When a survey drone's parachute fires, its rear hatch must turn up about its rear edge and then fly away completely, trailing on a 1.2 mm cord that is tied to this part. The part sits under the hatch and hooks beneath a fixed strip behind it; with the underside of the strip's front edge as datum, the hatch's underside runs forward from there almost level, the strip reaches 11.5 mm aft, and a foam pocket under the strip is 12.6 mm wide and 3.5 mm deep, opening into the parachute bay 8 mm ahead. Shut, it holds down about 3.5 N from a spring under the hatch; it lets go once the hatch has turned about 95 degrees, nothing may stay standing behind the bay, and 200 a year are needed for outdoor use.

A pinned hinge would leave the hatch standing in the lines' way, so this one is open: a tongue that only lies under the strip. It reaches 3 mm back, enough to hold 3.5 N, and swings out as the hatch rises. The tip is bevelled underneath, so that it dips less far into the pocket as it turns. The pocket's depth limits the reach. The hatch turns about the strip's upper front edge, on a line 0.8 mm above the datum and 0.2 mm ahead of it, so the pocket's foam floor lies 3.5 + 0.8 = 4.3 mm under that line. With a reach of 4 mm the tip's lower corner, 4.2 mm behind the line and 1.8 mm under it, would sweep √(4.2² + 1.8²) = 4.6 mm deep, and dig 0.3 mm into the floor. With 3 mm it sweeps √(3.2² + 1.8²) = 3.7 mm deep, and clears the floor by 0.6 mm.

The tongue is 12 mm wide, which leaves 0.3 mm a side in the pocket, and 2.4 mm thick at the hinge line. A 22 mm leaf ahead of it follows the hatch's underside for glue.

The cord's eye hangs 16.5 mm ahead of the hinge line, inside the open bay. Its 2.6 mm bore takes the 1.2 mm cord, with 1.8 mm of wall round it. The part is ASA, printed on its side so that the layers run along the tongue and round the eye.

CAD program (CadQuery, mm):

```python
"""Hatch hinge. An open hinge: its tongue lies under the hinge strip, and swings out from under it as the hatch rises, so nothing stays standing in the lines' way. The tether is tied through its eye.

X is to starboard, Y forward, Z up. The origin is the leading edge of the wing root, on the centre line of the drone's body, the pod; the underside of the strip's front edge lies at y = -383.5, z = 47.3."""

import cadquery as cq

FAR = 100
STATIONS = (0, 0.07, 0.2, 0.38, 0.56, 0.74, 0.9, 0.99)
POD_LINES = [
    (0, 126, -30, -452, (10, 29, 48, 59, 53, 43, 49, 68.5), (50, 62, 62, 64, 56, 40, 19, 12.5)),
    (15, 124, -30, -451, (10, 29, 48, 58, 52, 42, 47, 65.5), (50, 62, 62, 64, 56, 40, 19, 12.5)),
    (30, 117, -29, -446, (9, 28, 46, 55, 49, 39, 41, 59.5), (49, 61, 61, 63, 54, 38, 18, 11.5)),
    (45, 105, -27, -431, (8, 25, 42, 50, 45, 35, 34, 49), (47, 58, 58, 60, 50, 34, 15, 9)),
    (60, 88, -24, -402, (6, 20, 36, 44, 40, 31, 27, 33), (41, 52, 52, 53, 43, 28, 13, 6)),
    (75, 66, -19, -383, (5, 15.5, 30, 39, 35, 25, 19, 19.5), (32, 41, 42, 42, 33, 20, 9, 3.5)),
    (90, 39, -11, -371, (6.5, 13.5, 28, 34, 28, 17, 11.5, 10.5), (21, 26.5, 29, 28.5, 21, 13, 6, 2)),
    (105, 12, -3, -364, (8, 13.5, 27, 31.5, 21.5, 9, 5, 6.5), (12.5, 16, 20.5, 20, 14, 7.5, 4, 0.5)),
    (120, 0, 0, -361, (9.5, 17, 28.5, 29.5, 16.5, 3, 2.5, 5.5), (8.5, 13, 18.5, 17.5, 12, 6.5, 3.5, 0)),
]
EDGE = 1.6  # half the trailing edge, the least that foam fills
ROOT_REFLEX = 2
SHELL = 0.8
HINGE_STRIP = [(47.8, -383.5), (45.6, -395)]
HINGE_W, HINGE_T, HINGE_BITE, HINGE_LEAF, TETHER_EYE = 12, 2.4, 3, 22, (-367, 43.4, 2.6)  # its tongue; the eye: y, z, bore


def pod_skin():
    sections = []
    for side, rows in ((-1, POD_LINES[:0:-1]), (1, POD_LINES)):
        for x, nose, droop, tail, deck, belly in rows:
            at = lambda f, z: cq.Vector(side * x, nose + (tail - nose) * f, z)
            sections.append(cq.Wire.assembleEdges([
                cq.Edge.makeBezier([at(0, droop), *map(at, STATIONS, deck), at(1, ROOT_REFLEX + EDGE)]),
                cq.Edge.makeLine(at(1, ROOT_REFLEX + EDGE), at(1, ROOT_REFLEX - EDGE)),
                cq.Edge.makeBezier([at(1, ROOT_REFLEX - EDGE), *[at(f, -h) for f, h in zip(STATIONS, belly)][::-1], at(0, droop)]),
            ]))
    return cq.Solid.makeLoft(sections)


def deck_z(solid, x, y):
    line = cq.Edge.makeLine(cq.Vector(x, y, -FAR), cq.Vector(x, y, FAR))
    return max(v.Z for v in line.intersect(solid).Vertices())


skin = pod_skin()
y, z, bore = TETHER_EYE
edge = HINGE_STRIP[0][1]
top, tip, front = deck_z(skin, 0, edge) - SHELL, edge - HINGE_BITE, edge + HINGE_LEAF

result = (
    cq.Workplane("YZ")
    .polyline([(front, top + 2), (tip, top + 2), (tip, top - 1), (tip + 1.5, top - 2), (edge, top - HINGE_T), (y, top - HINGE_T), (front, top - 1)])
    .close()
    .extrude(HINGE_W / 2, both=True)
    .union(cq.Workplane("YZ").moveTo(y, z).circle(bore / 2 + 1.8).extrude(HINGE_W / 2, both=True))
    .cut(cq.Workplane("YZ").moveTo(y, z).circle(bore / 2).extrude(HINGE_W / 2, both=True))
    .intersect(cq.Workplane(obj=skin).translate((0, 0, -(SHELL + 0.05))))
)
```
